Close the rear of a round underwater boat, 80 mm across, with a tail that staff unscrew every evening. Distances run aft from the tail's own rim.
- An ABS threaded ring is bonded inside the rim. It is 75.8 mm across and reaches 7 mm in.
- Wet hands must be able to apply 3 N m without a tool.
- Inside, a charging socket reaches 41 mm aft, with its corner at radius 26 mm.
- A 2.8 mm aerial line trails over the tail and must not catch on it.
- The tail should help the boat to hold its course.
- Water at 3 m presses with 29 kPa; the boat gets dropped on tiles.
- The carrying case leaves 130 mm of length.
- Need: 3,000 a year.

Wet hands can't turn a smooth cone, so the tail has four fins. At 3 N m on a 37 mm radius they share 81 N, about 20 N each. They also steady the boat's course. They stay inside the hull's 80 mm circle, with swept front edges and rounded corners, so the line slides over them.

The shell is moulded ABS, which cements to the ring. The mould's halves part through the two level fins, and a core draws forward. The fins taper from 3 mm to 2 mm so that the upright pair releases.

Two arcs, of 107 and 16 mm radius, close the body in 78 mm; the fins end at 88 mm. At the charging socket's end the inside radius is still 29 mm, which clears its corner by 3 mm. The wall is 2.4 mm. At the rim a socket 76 mm across and 7 mm deep takes the ring and leaves 2 mm outside it.

The model, in OpenSCAD:

```openscad
// Tail.

$fn = 180;

LENGTH = 256;
DRAFT = 0.5;  // degrees, in the ring's socket
HULL_R = 40;
JOINT_Y = 168;  // where the hull ends; this, LENGTH and TAIL_Y run from the boat's nose
TAIL_GAP = 0.2;  // keeps the tail's rim, and its cement, off the hull
TAIL_Y = JOINT_Y + TAIL_GAP;
LAP_L = 7;
LAP_R = 38;
TAIL_FLANK_R = 107;
TAIL_TIP_R = 16;
TAIL_WALL = 2.4;
FIN_R = 37;
FIN_ROOT_Y = 40;
FIN_TIP_Y = 55;
FIN_ROOT_T = 3;
FIN_TIP_T = 2;
end = LENGTH - TAIL_Y;
eps = 0.01;

function lean(length, angle = DRAFT) = length * tan(angle);

function mirrored(half) = concat(half, [for (i = [len(half) - 1:-1:0]) [-half[i][0], half[i][1]]]);

// The tail's two arcs, from y on to the tip, inset from the outside.
function tail_curve(inset, y, steps = 48) =
    let (
        offset = TAIL_FLANK_R - HULL_R,
        reach = TAIL_FLANK_R - TAIL_TIP_R,
        centre = sqrt(reach ^ 2 - offset ^ 2),
        flank = TAIL_FLANK_R - inset,
        tip = TAIL_TIP_R - inset,
        start = asin(y / flank),
        joint = acos(offset / reach)
    )
    concat(
        [for (i = [0:steps]) let (a = start + (joint - start) * i / steps)
            [flank * cos(a) - offset, flank * sin(a)]],
        [for (i = [1:steps]) let (a = i == steps ? 90 : joint + (90 - joint) * i / steps)
            [tip * cos(a), centre + tip * sin(a)]]
    );

// Turns a profile about the y axis.
module revolve_y() {
    rotate([-90, 0, 0]) rotate_extrude() children();
}

module blade() {
    root = [FIN_R - 7, FIN_ROOT_Y];
    back = [FIN_ROOT_T, end];
    // only the corners at the fin's tip are round
    hull() {
        offset(r = 5) offset(delta = -5)
            polygon(mirrored([root, [FIN_R, FIN_TIP_Y], [FIN_R, end - 2], back]));
        polygon(mirrored([root, back]));
    }
}

// Two opposite fins, thinner towards their tips.
module fins() {
    intersection() {
        linear_extrude(2 * FIN_ROOT_T, center = true) blade();
        translate([0, 1, 0]) rotate([-90, 0, 0]) linear_extrude(end)
            polygon(mirrored([
                [1, -FIN_ROOT_T / 2], [HULL_R, -FIN_TIP_T / 2],
                [HULL_R, FIN_TIP_T / 2], [1, FIN_ROOT_T / 2]
            ]));
    }
}

// The tail's outside with its four like fins; its rim is at y = 0.
module tail_skin() {
    revolve_y() polygon(concat([[0, 0], [HULL_R - 0.3, 0]], tail_curve(0, 0.3)));
    for (a = [0, 90]) rotate([0, a, 0]) fins();
}

module tail_room() {
    revolve_y() polygon(concat(
        [[0, -eps], [LAP_R + 0.03, -eps], [LAP_R + 0.03, 0], [LAP_R - lean(LAP_L), LAP_L]],
        tail_curve(TAIL_WALL, LAP_L)
    ));
}

difference() {
    tail_skin();
    tail_room();
}
```
